Oil is drained from a transformer tank, and small amounts are bled off, through a plug low on its front. This is the fitting that holds the plug. Distances are from the outside of the tank wall.
- Wall: steel, 6 thick, with a hole of 34 whose axis is 25 above the tank's floor
- The floor's rim stands out 15 from the wall, under the fitting
- Plug: M27 x 2, reaching 20 in, with a collar of 46 and a hexagon beyond it
- Flat rubber seal, 36 outside, 27.5 inside, 2 thick, to be squeezed by a quarter and no more
- A stiffening rib stands out 50 from the wall, 64 above the axis; the hexagon must lie in front of it
- Oil at up to 33 kPa plus its own head of 0.9 m
- No leak at the wall over the tank's life
- 600 a year

All its working faces are round and share an axis, so it is turned from S235 bar, which welds well to the tank. A spigot 33.6 across and 6 long centres it in the wall's hole, and a shoulder of 42 rests against the wall. A weld round the shoulder alone couldn't be closed: its lowest point is only 25 - 21 = 4 above the floor's rim, which stands out 15, and no torch gets into that slot. So the spigot's inner end has an outside bevel of 3 x 45°, and is welded to the wall all round from inside the tank, where nothing stands over the joint. That weld keeps the oil in. Outside, the shoulder is then welded as far as the torch reaches, and the rest of its joint is filled with sealant against rust.

The body is 65 long. That brings the plug's hexagon in front of the rib, which stands out 50, so a spanner isn't trapped under it.

The seal lies in a recess 38 wide and 1.5 deep. When the plug's collar meets the rim, the 2 mm rubber is squeezed to 1.5, a quarter, however hard the plug is tightened.

The M27 thread starts 3 inside the mouth and is 25 long. The plug ends 20 in, so it can't run out of thread before its collar seats. Behind the thread the bore is 25. Its lowest point is 12.5 above the tank's floor, so that depth of oil stays behind.

CAD program (CadQuery, mm):

```python
"""Drain socket. z = 0 is the outside of the tank wall, and z points away from the tank."""

import cadquery as cq

SQUEEZED = 0.75  # the seal's thickness when squeezed, as a share of its free thickness
THIN_SEAL_T = 2
THIN_GAP = THIN_SEAL_T * SQUEEZED
EDGE = 0.5  # chamfer on turned edges and at the mouths of threads
SPIGOT_PLAY = 0.2  # a side, where a boss is set in its hole for welding
BAND_T = 6  # thickness of the tank wall
DRAIN_D = 42
DRAIN_L = 65
DRAIN_SPIGOT = 34
DRAIN_BEVEL = 3  # at the spigot's inner end, for the weld all round from inside the tank
DRAIN_THREAD = 27
DRAIN_PITCH = 2
DRAIN_THREAD_L = 28
DRAIN_MOUTH = 3
DRAIN_RECESS_D = 38


def turned(points):
    """A piece turned about z from its (radius, height) profile."""
    return cq.Workplane("XZ").polyline(points).close().revolve(360, (0, 0, 0), (0, 1, 0))


r, spigot, major, bore, end = DRAIN_D / 2, DRAIN_SPIGOT / 2 - SPIGOT_PLAY, DRAIN_THREAD / 2, (DRAIN_THREAD - DRAIN_PITCH) / 2, DRAIN_L - DRAIN_THREAD_L

result = turned([(bore, -BAND_T), (spigot - DRAIN_BEVEL, -BAND_T), (spigot, DRAIN_BEVEL - BAND_T), (spigot, 0), (r, 0), (r, DRAIN_L - EDGE), (r - EDGE, DRAIN_L),
               (DRAIN_RECESS_D / 2, DRAIN_L), (DRAIN_RECESS_D / 2, DRAIN_L - THIN_GAP), (major + EDGE, DRAIN_L - THIN_GAP),
               (major + EDGE, DRAIN_L - DRAIN_MOUTH), (major, DRAIN_L - DRAIN_MOUTH - EDGE), (major, end), (bore, end)])
```
